This part is a finger pocket in the right side of a vehicle's plastic hood. A fitter lifts the hood by it, and one screw at its bottom holds the hood down. We need 30 a year; the left side has its own mirrored version.

Datum: an M6 thread in a flat steel seat, with z along the screw toward the outside and y up the hood. The hood has an opening of 34 mm across by 106 mm along y, corners 7 mm, centred on the thread with walls parallel to z. The hood's outer face is about 46 mm above the seat at the centre. It falls 0.33 mm per mm toward the vehicle's outer side and 0.43 mm per mm up the hood, and is slightly curved.

The pocket stays on the hood when that is taken off. Lifting puts 150 N on it. The screw, M6 × 12 with a button head 10.5 mm across, must stay tight for years.

The rim has to follow a curved face that slopes two ways, and only 30 right-hand pieces are needed a year. Printing in PA12 powder copies that face without a mould.

The body measures 33.2 × 105.2 mm, which leaves 0.4 mm all round in the opening. Powder printing holds about ±0.3 mm on these sizes: with only 0.15 mm all round, the body could come out as large as the opening and jam. At its largest, 33.5 × 105.5 mm, it still has 0.25 mm all round. Its walls are 2.6 mm thick, leaving a pocket of 28 × 100 mm for four fingers, about 48 mm deep at the middle.

Outside, a rim of 44 × 118 mm overlaps the hood by 5 and 6 mm. Its underside copies the hood 0.5 mm further out along z, which on this slope leaves a gap of about 0.44 mm for adhesive. The bonded area is about 44 × 118 − 34 × 106 = 1,590 mm², so 150 N gives a mean of 0.09 MPa.

The 4 mm base sits on the steel seat. Nylon creeps under a screw head, so the base has a 9.2 mm hole for a steel sleeve, which takes the clamping force. The screw's head alone would overlap the base by only 0.65 mm a side, too little to hold the hood down reliably. A steel washer 18 mm across and 1.6 mm thick therefore goes under the head and overlaps the base by 4.4 mm a side; it leaves 12 − 4 − 1.6 = 6.4 mm of screw for the thread. A base that prints thicker than the 4 mm sleeve would take the washer's force itself and creep, so its underside is then sanded until it is flush with the sleeve.

The model, in build123d:

```python
"""Right grip. The seat lies at z = 140, with the screw on the z axis; x points toward the vehicle's middle."""

import functools
import math
from build123d import *

SLEEVE_HOLE = 9.2
X = Vector(1, 0, 0)
Z = Vector(0, 0, 1)
HOOD_LEAN = 20
HOOD_HALF = 479.4
HOOD_DRAFT = 2.7
HOOD_FRAME = Plane(origin=(0, 103, 480), x_dir=X, z_dir=(0, -math.cos(math.radians(HOOD_LEAN)), math.sin(math.radians(HOOD_LEAN))))
HOOD_ROWS = [  # centre (y, z); scoop floor, scoop rim, crease, flank (x, y, z); corner, seam, root of the side wall (y, z)
    [(24, 380), (25, 24, 380), (70, 24, 380), (320, 24, 380), (360, 24, 380), (26, 380), (86, 380), (300, 380)],
    [(24, 480), (25, 24, 480), (70, 24, 480), (320, 24, 480), (360, 24, 480), (26, 480), (86, 480), (315, 470)],
    [(24, 620), (25, 24, 620), (70, 24, 620), (320, 24, 620), (360, 24, 620), (26, 620), (86, 620), (335, 590)],
    [(25, 740), (25, 25, 740), (60, 25, 740), (330, 25, 740), (365, 26, 740), (32, 740), (86, 735), (360, 700)],
    [(46, 840), (70, 46, 840), (115, 30, 840), (318, 30, 840), (358, 39, 840), (50, 840), (92, 835), (385, 790)],
    [(60, 1000), (125, 60, 1000), (175, 37, 1000), (282, 37, 1000), (335, 58, 1000), (76, 1000), (112, 990), (415, 900)],
    [(66, 1160), (162, 66, 1160), (212, 44, 1160), (252, 44, 1160), (315, 76, 1160), (108, 1155), (146, 1142), (445, 1000)],
    [(68, 1245), (168, 68, 1245), (220, 47, 1245), (250, 47, 1245), (310, 86, 1240), (128, 1225), (164, 1208), (460, 1055)],
    [(70, 1290), (170, 70, 1290), (222, 48, 1293), (250, 48, 1293), (310, 94, 1286), (144, 1264), (178, 1244), (470, 1090)],
    [(108, 1330), (172, 108, 1330), (222, 90, 1338), (250, 90, 1338), (315, 152, 1322), (190, 1304), (212, 1282), (480, 1120)],
    [(215, 1445), (178, 215, 1445), (225, 197, 1452), (255, 197, 1452), (325, 250, 1432), (290, 1412), (308, 1388), (495, 1155)],
    [(268, 1502), (180, 268, 1502), (226, 254, 1512), (260, 254, 1512), (335, 318, 1498), (360, 1482), (370, 1452), (508, 1180)],
    [(350, 1494), (180, 350, 1494), (226, 350, 1500), (265, 350, 1500), (345, 390, 1488), (418, 1477), (421, 1448), (525, 1200)],
    [(560, 1455), (180, 560, 1455), (226, 560, 1456), (270, 560, 1456), (350, 560, 1456), (560, 1454), (560, 1426), (560, 1220)]]
GRIP, GRIP_SIZE, GRIP_FLOOR, GRIP_BASE = (424, 852), (34, 106), 140, 4
DISH_X, DISH_Y, DISH_DEEP, DISH_BLEND = (335, 2 * HOOD_HALF), (755, 955), 6, 30  # the shallow recess that each grip sits in


def rods(d, points, along, long, mode=Mode.ADD):
    """Cylinders that start at the points."""
    with Locations(*[Plane(Vector(p), z_dir=along).location for p in points]):
        Cylinder(d / 2, long, align=(Align.CENTER, Align.CENTER, Align.MIN), mode=mode)


def holes(d, points, along, deep):
    rods(d, points, along, deep, Mode.SUBTRACT)


def smoothed(points, times):
    """Cuts the corners of a control polygon; its ends stay."""
    for _ in range(times):
        points = [points[0], *[a + (b - a) * f for a, b in zip(points, points[1:]) for f in (0.25, 0.75)][1:-1], points[-1]]
    return points


def evenly(rows, count):
    """So many rows at even steps: a loft through uneven sections bulges."""
    run = [0]
    for a, b in zip(rows, rows[1:]):
        run.append(run[-1] + sum((q - p).length for p, q in zip(a, b)))
    out = []
    for i in range(count):
        s = run[-1] * i / (count - 1)
        k = max(k for k in range(len(rows) - 1) if run[k] <= s)
        out.append([p + (q - p) * ((s - run[k]) / (run[k + 1] - run[k])) for p, q in zip(rows[k], rows[k + 1])])
    return out


def heading(line, k):
    return sum(((b - a).normalized() for a, b in zip(line[max(k - 1, 0):k + 1], line[max(k - 1, 0) + 1:k + 2])), Vector())


def dished(p):
    """Sinks a point of the hood that lies in the recess round a grip."""
    inside = lambda v, span: max(0, min(1, (v - span[0]) / DISH_BLEND, (span[1] - v) / DISH_BLEND))
    return p - Z * (DISH_DEEP * inside(abs(p.X), DISH_X) * inside(p.Y, DISH_Y))


@functools.cache
def hood_net():
    """Control points of the hood's outer face in its own frame, row by row, each with the way it moves for 1 mm of offset."""
    rows = []
    for centre, *middle, corner, seam, root in HOOD_ROWS:
        corner, seam, root = (HOOD_FRAME.to_local_coords(Vector(0, *p)) for p in (corner, seam, root))
        past = corner + (seam - corner) * 2
        wall = [Vector(HOOD_HALF - p.Z * math.tan(math.radians(HOOD_DRAFT)), p.Y, p.Z) for p in (corner, past, past + (root - past) * 0.5, root)]
        half = [HOOD_FRAME.to_local_coords(Vector(p)) for p in middle] + wall
        rows.append([Vector(-p.X, p.Y, p.Z) for p in half[::-1]] + [HOOD_FRAME.to_local_coords(Vector(0, *centre))] + half)
    net = evenly(list(zip(*(smoothed(list(column), 3) for column in zip(*rows)))), 56)
    net = [[dished(p) for p in smoothed(row, 2)] for row in net]
    columns = list(zip(*net))
    mitre = lambda row, j: 2 / heading(row, j).length if 0 < j < len(row) - 1 else 1
    return [[(p, heading(row, j).cross(heading(columns[j], i)).normalized() * mitre(row, j)) for j, p in enumerate(row)] for i, row in enumerate(net)]


def hood_curves(inset):
    """Curves across the hood, moved in from its face by inset; they run on past the rim."""
    net = hood_net()
    for i, row in enumerate(net):
        points = [p - n * inset for p, n in row]
        if i in (0, len(net) - 1):  # the two ends stay flat
            end = Plane(row[0][0], x_dir=X, z_dir=X.cross(row[len(row) // 2][0] - row[0][0]))
            points = [p - end.z_dir * (p - end.origin).dot(end.z_dir) for p in points]
        last = len(points) - 2
        yield Edge.make_bspline(points, [0, 0, *range(last + 1), last, last], 2)


@functools.cache
def hood_body(inset):
    """All that lies under those curves."""
    return Solid.make_loft([Wire([curve, Edge.make_line(curve @ 1, curve @ 0)]) for curve in hood_curves(inset)])


side = -1

wide, long = GRIP_SIZE
face = Plane((0, 0, 192 - DISH_DEEP), x_dir=(1, 0, -0.33 * side), z_dir=(0.33 * side, 0.43, 1))
with BuildPart() as cup:
    with BuildSketch(Plane.XY.offset(GRIP_FLOOR)):
        RectangleRounded(wide + 10, long + 12, 3)
    extrude(amount=100)
    split(bisect_by=face.offset(5), keep=Keep.BOTTOM)
    add(Pos(-side * GRIP[0], -GRIP[1], 0.5) * hood_body(0), mode=Mode.SUBTRACT)
    with BuildSketch(Plane.XY.offset(GRIP_FLOOR)):
        RectangleRounded(wide - 0.8, long - 0.8, 6.6)  # 0.4 all round in the hood's opening
    extrude(amount=100)
    split(bisect_by=face.offset(5), keep=Keep.BOTTOM)
    with BuildSketch(Plane.XY.offset(GRIP_FLOOR + GRIP_BASE)):
        RectangleRounded(wide - 6, long - 6, 4)
    extrude(amount=100, mode=Mode.SUBTRACT)
    holes(SLEEVE_HOLE, [(0, 0, GRIP_FLOOR)], Z, GRIP_BASE)  # a washer 18 across lies on the sleeve and holds the base down

result = cup.part
```
